The electrical housing on the front of a door operator. A separate cover will close its front, top and bottom. Heights count from the operator's foot, depths from the wall.

- It bolts to a frame at depth 156 with four M5 bolts, 78 mm either side of the middle, at heights 35 and 400. Between its flanges, 67 mm either side of the middle, the frame is open.
- It carries a limit shaft across its width, in two 16 mm bearings at depth 180.5, height 367. A chain drives this shaft; moving the housing by 3 mm up and 9 mm down must tension it.
- A switch plunger, 6 mm, comes out on the right at depth 179, height 244.
- Inside: relays, transformer, switches and terminals, on M3 screws, placed as you like; two M4 earth screws on bare metal.
- Entries: two M16 cable glands on the left, 1/2 or 3/4 inch conduit on the right, motor leads from behind.
- Room: 200 mm wide, to depth 240. On the right, though, a release shaft at height 309 comes within 89.5 mm of the middle, as far out as depth 191; its blade hangs 91 mm from the middle and works the plunger. Indoors, 3,000 a year.

Since the cover closes three sides, the box is only a U: a floor and two walls of 1.5 mm DC01 steel, 177 mm wide and 400 mm high, reaching to depth 230. All wiring stays open from the front.

The floor takes dozens of holes, so the blank is turret punched. Threads in 1.5 mm sheet would be too short, so the M3 and M4 holes get extruded collars, which make them 2.8 mm long. The earth collars stay bare when the box is powder coated.

Upright slots for the frame bolts give the 12 mm of slide. The two bearing seats are reamed in one pass after bending, so the limit shaft runs free.

Each of the two conduit knockouts serves both sizes. A 22.2 mm slug is sheared almost through, and a ring of 28.2 mm round it is slit but for four ties. The slug comes out first; the ties are then snipped for the larger conduit.

The part in FreeCAD (millimetres):

```python
"""Box."""

from math import cos, radians, sin

import FreeCAD as App
import Part
from FreeCAD import Vector

LIGHT = 1.5
CLEAR = {3: 3.4, 4: 4.5, 5: 5.5, 16: 17}  # holes for screws and glands
FRAME_D = 156
LIMIT = (-180.5, 367)
MOTOR = (-78, 79)
LIMIT_BORE = 9.5
LIMIT_BEARING = (LIMIT_BORE, 16, 26, 3, 4)
BOX_X = 88.5
BOX_Z = (20, 420)
BOX_FRONT = -230
FLOOR_Y = -FRAME_D - LIGHT
BOX_BOLTS = [(side * 78, z) for side in (1, -1) for z in (35, 400)]
BOX_RISE, BOX_DROP = 3, 9  # the box slides in slots: up to put the limit chain on slack, down to draw it tight and take up its wear
COVER_SCREWS = [(-225.5, 81), (-225.5, 365)]
KNOCKOUTS, KNOCKOUT_D = [(-183, 79), (-198, 47.5)], (28.2, 22.2)  # for 3/4 and 1/2 inch conduit
KNOCKOUT_H, KNOCKOUT_TIES, KNOCKOUT_ARC = 1.2, 4, 60  # the slug is sheared almost through, and goes first; the ring's ties are then snipped
GLANDS = {"supply": (-190, 62), "station": (-190, 110)}
GLAND_D = 16
SWITCH_X = 48
SWITCH_OFFSET = 25
SWITCH_HOLE = (11.1, 5.15)
AUX_LEAD = (5, 0.3)
AUX_SLIDE = 6
RETAINER_KNEE = 20
RETAINER_SCREWS = [(x, LIMIT[1] + RETAINER_KNEE + 10) for x in (-20, 20)]
COLLAR_H = 1.3
RELAYS, RELAY_EARS = [(-52, 265), (-2, 265)], [(0, -32), (0, 32)]
TRANSFORMER, TRANSFORMER_EARS = (48, 165), [(0, -28), (0, 28)]
RESISTOR, RESISTOR_EARS = (34, 280), [(-10.7, -19.85), (10.7, 19.85)]
FUSE, FUSE_EARS = (35, 108), [(-26, 0), (26, 0)]
CAPACITOR = (-30, 165)
CAPACITOR_EARS = [(-30, 0), (30, 0)]
TERMINALS = (0, 48)
TERMINAL_EARS = [(-62, 0), (62, 0)]
INTERLOCK, INTERLOCK_EARS, PLUNGER_Y = (62, 244), [(0, -16), (0, 16)], -179  # the plunger stays on the blade wherever the box is set
EARTHS = {"supply": (-62, 85), "motor": (-44, 85)}  # each earth has its own M4 screw, in a tapped collar that is left bare
LEAD_HOLE, LEAD_HOLE_D = (15, MOTOR[1]), 16
PART_SCREWS = [(x + dx, z + dz) for (x, z), ears in [*((relay, RELAY_EARS) for relay in RELAYS), (TRANSFORMER, TRANSFORMER_EARS), (RESISTOR, RESISTOR_EARS),
               (FUSE, FUSE_EARS), (CAPACITOR, CAPACITOR_EARS), (TERMINALS, TERMINAL_EARS), (INTERLOCK, INTERLOCK_EARS)] for dx, dz in ears]
SWITCHES = [(-1, 1, SWITCH_X), (1, 1, SWITCH_X), (-1, -1, SWITCH_X - AUX_LEAD[0]), (1, -1, SWITCH_X - AUX_LEAD[1])]
SWITCH_SCREWS = [(end * (x + k * SWITCH_HOLE[0]), LIMIT[1] + row * (SWITCH_OFFSET + k * SWITCH_HOLE[1])) for end, row, x in SWITCHES for k in (-1, 1)]
AUX_SCREWS, COLLARS = SWITCH_SCREWS[4:], {3: PART_SCREWS + SWITCH_SCREWS[:4], 4: list(EARTHS.values())}

X, Y = Vector(1, 0, 0), Vector(0, 1, 0)


def block(x, back, radius):
    """A block from the box's open front to its back, with the two back corners rounded."""
    solid = Part.makeBox(2 * x, back - BOX_FRONT, BOX_Z[1] - BOX_Z[0], Vector(-x, BOX_FRONT, BOX_Z[0]))
    corners = [e for e in solid.Edges if e.BoundBox.YMin > back - 1 and e.BoundBox.ZLength > 1]
    return solid.makeFillet(radius, corners)


def slot(middle, reach, width, depth):
    """A round-ended slot; reach goes from its middle to the centre of one end."""
    a, b = middle + reach, middle - reach
    side = depth.cross(reach).normalize() * (width / 2)
    end = Vector(reach).normalize() * (width / 2)
    wire = Part.Wire([
        Part.LineSegment(b + side, a + side).toShape(),
        Part.Arc(a + side, a + end, a - side).toShape(),
        Part.LineSegment(a - side, b - side).toShape(),
        Part.Arc(b - side, b - end, b + side).toShape(),
    ])
    return Part.Face(wire).extrude(depth)


box = block(BOX_X, -FRAME_D, 2 * LIGHT).cut(block(BOX_X - LIGHT, FLOOR_Y, LIGHT))

# both walls
holes = [
    Part.makeCylinder(r, 2 * BOX_X, Vector(-BOX_X, y, z), X)
    for r, places in ((LIMIT_BEARING[1] / 2, [LIMIT]), (1.6, COVER_SCREWS), (2, [(-215, 212), (-215, 155)]))
    for y, z in places
]
for y in (-213.5, -204):
    holes.append(slot(Vector(-BOX_X, y, LIMIT[1]), Vector(0, 0, (7 - 3.5) / 2), 3.5, X * (2 * BOX_X)))
box = box.cut(holes)

box = box.cut(Part.makeCylinder(4, LIGHT, Vector(BOX_X, PLUNGER_Y, INTERLOCK[1]), -X))
box = box.cut([Part.makeCylinder(CLEAR[GLAND_D] / 2, LIGHT, Vector(-BOX_X, y, z), X) for y, z in GLANDS.values()])

# the knockouts' slugs are half sheared inward
slugs = [Part.makeCylinder(KNOCKOUT_D[1] / 2, KNOCKOUT_H, Vector(BOX_X, y, z), -X) for y, z in KNOCKOUTS]
box = box.fuse([slug.translated(Vector(-LIGHT, 0, 0)) for slug in slugs]).cut(slugs)

# their rings are slit, as the turret sets no form inside another
outer = KNOCKOUT_D[0] / 2
inner, middle = outer - LIGHT, outer - LIGHT / 2
c, s = cos(radians(KNOCKOUT_ARC / 2)), sin(radians(KNOCKOUT_ARC / 2))
tip = (middle * c - LIGHT / 2 * s, middle * s + LIGHT / 2 * c)
inner_start, inner_end = Vector(0, inner * c, -inner * s), Vector(0, inner * c, inner * s)
outer_start, outer_end = Vector(0, outer * c, -outer * s), Vector(0, outer * c, outer * s)
slit = Part.Face(Part.Wire([
    Part.Arc(inner_start, Vector(0, inner, 0), inner_end).toShape(),
    Part.Arc(inner_end, Vector(0, tip[0], tip[1]), outer_end).toShape(),
    Part.Arc(outer_end, Vector(0, outer, 0), outer_start).toShape(),
    Part.Arc(outer_start, Vector(0, tip[0], -tip[1]), inner_start).toShape(),
])).extrude(Vector(-LIGHT, 0, 0))
for y, z in KNOCKOUTS:
    for k in range(KNOCKOUT_TIES):
        box = box.cut(slit.rotated(Vector(0, 0, 0), X, k * 360 / KNOCKOUT_TIES).translated(Vector(BOX_X, y, z)))

# collars for the threads in the floor
box = box.fuse([
    Part.makeCylinder((d + LIGHT) / 2, COLLAR_H, Vector(x, -FRAME_D, z), Y)
    for d, places in COLLARS.items()
    for x, z in places
])

depth = LIGHT + COLLAR_H
holes = [
    Part.makeCylinder(d / 2, depth, Vector(x, FLOOR_Y, z), Y)
    for d, places in (*COLLARS.items(), (CLEAR[3], RETAINER_SCREWS), (LEAD_HOLE_D, [LEAD_HOLE]))
    for x, z in places
]
for x, z in AUX_SCREWS:
    holes.append(slot(Vector(x, FLOOR_Y, z), Vector(AUX_SLIDE / 2, 0, 0), CLEAR[3], Y * depth))
for x, z in BOX_BOLTS:
    holes.append(slot(Vector(x, FLOOR_Y, z + (BOX_DROP - BOX_RISE) / 2), Vector(0, 0, (BOX_DROP + BOX_RISE) / 2), CLEAR[5], Y * depth))
box = box.cut(holes)

result = box
Part.show(result)
```
